At the front end of an orchard conveyor the belt turns round its drum, and its wave tips pass 22 mm behind the end of the frame. This opening needs closing against fingers and branches. From the drum's axis as datum, y across and z up, the frame's two side channels end flush, with outer faces at y = ±260 and reaching from z = -98 to 98. A removable sheet pan, 3 mm thick, hangs below them by flanges that lie against their undersides and reach down to z = -101 and out to y = ±252; its outer walls are at y = ±227.5 and its underside at z = -141.5. The drum is taken out downward with the pan off, so the closure must not stay in the way. A fixed bridge spans the belt at this end, flush with the channels' ends and with its underside at z = 156; fruit passes over it. One is needed per machine, 25 a year.

The closure is best made part of the pan, so that both come away together when the drum is to come out. A flat plate welded across the pan's end does this, and covers the side channels' ends without being fixed to them.

It is laser-cut from S235, 4 mm thick: a little more than the pan, since it is the first thing to meet a branch. It weighs about 4.7 kg.

The outline steps with what is behind it. It is 455 mm wide down to z = -141.5, flush with the pan, and 520 mm wide above z = -101, flush with the channels. The top edge stops at z = 150, below the fruit's path. That leaves 6 mm under the bridge, which lets in no more than a fingertip, and the wave tips pass about 89 mm from the edge. A plate that ended at z = 78, below the channels' tops, would weigh 1.2 kg less but leave a gap 78 mm high, open to a hand, with the wave tips about 43 mm from its edge. The nuts under the bridge are reached from behind it, over the belt. The lower outer corners are rounded by 4 and 6 mm so that they don't catch sleeves or twigs, and the upper ones by 20 mm, so that they also follow the inside of the bridge's rounded corners, just in front of which they lie.

The part in OpenSCAD (millimetres):

```openscad
// Spine nose; y and z are from the drum's axis, and x = 0 is the middle of the plate's thickness.

$fn = 96;

UPRIGHT_OUT = 260;
SPINE_TOP = 98;
SPINE_OUT = UPRIGHT_OUT;
PAN_Z = -140;
PAN_Y = 226;
BRIDGE_TOP = 168;
BRIDGE_T = 12;
BRIDGE_GAP = 6;  // under the bridge; it lets in no more than a fingertip
SPINE_NOSE_T = 4;

// A pair of round corners, symmetric about u = 0; v is the height of their centres.
module corners(out, v, r) {
    for (side = [-1, 1])
        translate([side * (out - r), v])
            circle(r);
}

module spine_nose_outline() {
    tab_out = PAN_Y + 1.5;
    tab_bottom = PAN_Z - 1.5;
    shoulder = -SPINE_TOP - 3;
    top = BRIDGE_TOP - BRIDGE_T - BRIDGE_GAP;

    // the wide part, above the shoulders
    hull() {
        corners(SPINE_OUT, shoulder + 4, 4);
        corners(SPINE_OUT, top - 20, 20);
    }

    // the narrower part, down to the pan; it runs up into the wide one
    hull() {
        corners(tab_out, tab_bottom + 6, 6);
        translate([-tab_out, shoulder])
            square([2 * tab_out, 10]);
    }
}

rotate([90, 0, 90])
    linear_extrude(SPINE_NOSE_T, center = true)
        spine_nose_outline();
```
